For a left-hung oven door we need a handle at its right edge, 300 a year. The door's steel edge starts 6 behind the glass face and runs back from there, and the toughened glass ends flush with it; a latch knob on the same edge begins 34 behind the glass, at a height within the handle's reach. The baker hooks the fingers of one hand behind the handle, in a thin glove, and pulls with 30 to 40 N; it must bear 200 N. It mustn't cover much of the window, which ends 111 from the door's edge.

One folded angle does the whole job. Its front face is 50 wide and 230 high, and stands 30 ahead of the glass, which leaves 27 for gloved fingers. A leg 54 deep runs back along the door's edge and ends 24 behind the glass. It laps the steel by 18 for welding and stays 10 clear of the latch knob. The face covers 47 of the 111 beside the window. The leg lies flat on the steel, so a pane that ends flush would touch it with no gap, and toughened glass can shatter where steel presses on its edge. I therefore ask the pane's designer to end the glass 2 short of the door's edge on that side, which leaves 2 between glass and leg. The pane has to be ordered at that width, since glass can't be cut once it is toughened.

I use 304 sheet, 3 thick, laser-cut and bent once. With 200 N at the middle of the face, about 22 from the bend, the moment is 4.4 Nm; over 230 of height that is 13 MPa. The thickness is there for a firm edge in the hand. The free edge's two corners are rounded at 5, and the part is tumbled to take off burrs.

Steel conducts heat from the door, so the grip's temperature needs a test.

CAD program (FreeCAD, mm):

```python
"""Grip. The oven door's handle: an angle on the door's edge.

Its front face lies on z = 0, 30 ahead of the glass, and z runs back;
x runs out toward the door's edge, and y down the door from the handle's middle.
GRIP_Y and GRIP_LAP count from the glass face.
"""

import math

import FreeCAD as App
import Part
from FreeCAD import Vector

HEAVY = 3
GRIP_W = 50
GRIP_L = 230
GRIP_Y = -30
GRIP_LAP = 24

r = 2 * HEAVY
reach = GRIP_LAP - GRIP_Y
edge = GRIP_W / 2


def point(x, z):
    return Vector(x, -GRIP_L / 2, z)


def bend(radius):
    """Point halfway round the bend, at the given radius."""
    d = radius * math.sqrt(0.5)
    return point(edge - r + d, r - d)


profile = Part.Wire([
    Part.LineSegment(point(-edge, 0), point(edge - r, 0)).toShape(),
    Part.Arc(point(edge - r, 0), bend(r), point(edge, r)).toShape(),
    Part.LineSegment(point(edge, r), point(edge, reach)).toShape(),
    Part.LineSegment(point(edge, reach), point(edge - HEAVY, reach)).toShape(),
    Part.LineSegment(point(edge - HEAVY, reach), point(edge - HEAVY, r)).toShape(),
    Part.Arc(point(edge - HEAVY, r), bend(r - HEAVY), point(edge - r, HEAVY)).toShape(),
    Part.LineSegment(point(edge - r, HEAVY), point(-edge, HEAVY)).toShape(),
    Part.LineSegment(point(-edge, HEAVY), point(-edge, 0)).toShape(),
])
grip = Part.Face(profile).extrude(Vector(0, GRIP_L, 0))

corners = [
    e for e in grip.Edges
    if e.BoundBox.XMax < -edge + 0.01 and e.BoundBox.YLength < 0.01
]
grip = grip.makeFillet(5, corners)

result = grip
Part.show(result)
```
